- Lower seat for the coil spring that presses a vehicle's drive wheel to the floor.
- It stands on the level top edge of an upright steel plate, 12.7 mm thick, on a swinging arm. The plate's middle plane is 28 mm beside the spring's axis.
- Spring: 63 mm outside, 7 mm wire, up to 1.14 kN. Its end may stand at most 12 mm above the edge.
- A fixed 16 mm screw runs down the spring's axis. The arm swings 3.2 degrees each way, which shifts and tilts the seat by up to 3.3 mm against the screw.
- Rubber rings on the screw, 34 mm across, end the swing. Their faces are 48 mm above and 29 mm below the plate's edge; travel should be equal both ways.
- Joined permanently to the arm. Yearly need: 100.

All the faces are round about one axis, so the seat is turned from S235 bar and parted off, then welded to the arm.

The flange is 68 mm across and carries the full coil. A 47 mm spigot centres the spring with 1 mm to spare all round. The 24 mm bore leaves 4 mm round the screw, more than the 3.3 mm that the swing uses.

The flange is 10 mm thick and the spigot 9 mm high, so the top face is 19 mm above the plate's edge. The upper ring is then 29 mm away, the same as the lower one.

The spring sits beside the plate, so the flange works as a short cantilever. From the plate's near face the lever is 21.7 mm: 1.14 kN gives 25 N m, or about 28 MPa across the 52 mm chord.

The part in OpenSCAD (millimetres):

```openscad
// Spring seat. z = 0 is the flange's upper face, on which the spring stands; the plate's edge is at z = -10.

$fn = 96;

CUP_D = 68;
CUP_T = 10;
CUP_SPIGOT = 47;
CUP_SPIGOT_L = 9;
CUP_BORE = 24;

CUP_OUTSIDE = [
    [CUP_SPIGOT - 2, CUP_SPIGOT_L],
    [CUP_SPIGOT, CUP_SPIGOT_L - 1],
    [CUP_SPIGOT, 0],
    [CUP_D, 0],
    [CUP_D, -CUP_T]
];

// The half section of a turned piece, from [diameter, z] points.
module half_section(points) {
    polygon([for (p = points) [p[0] / 2, p[1]]]);
}

rotate_extrude()
    half_section(concat([[CUP_BORE, CUP_SPIGOT_L]], CUP_OUTSIDE, [[CUP_BORE, -CUP_T]]));
```
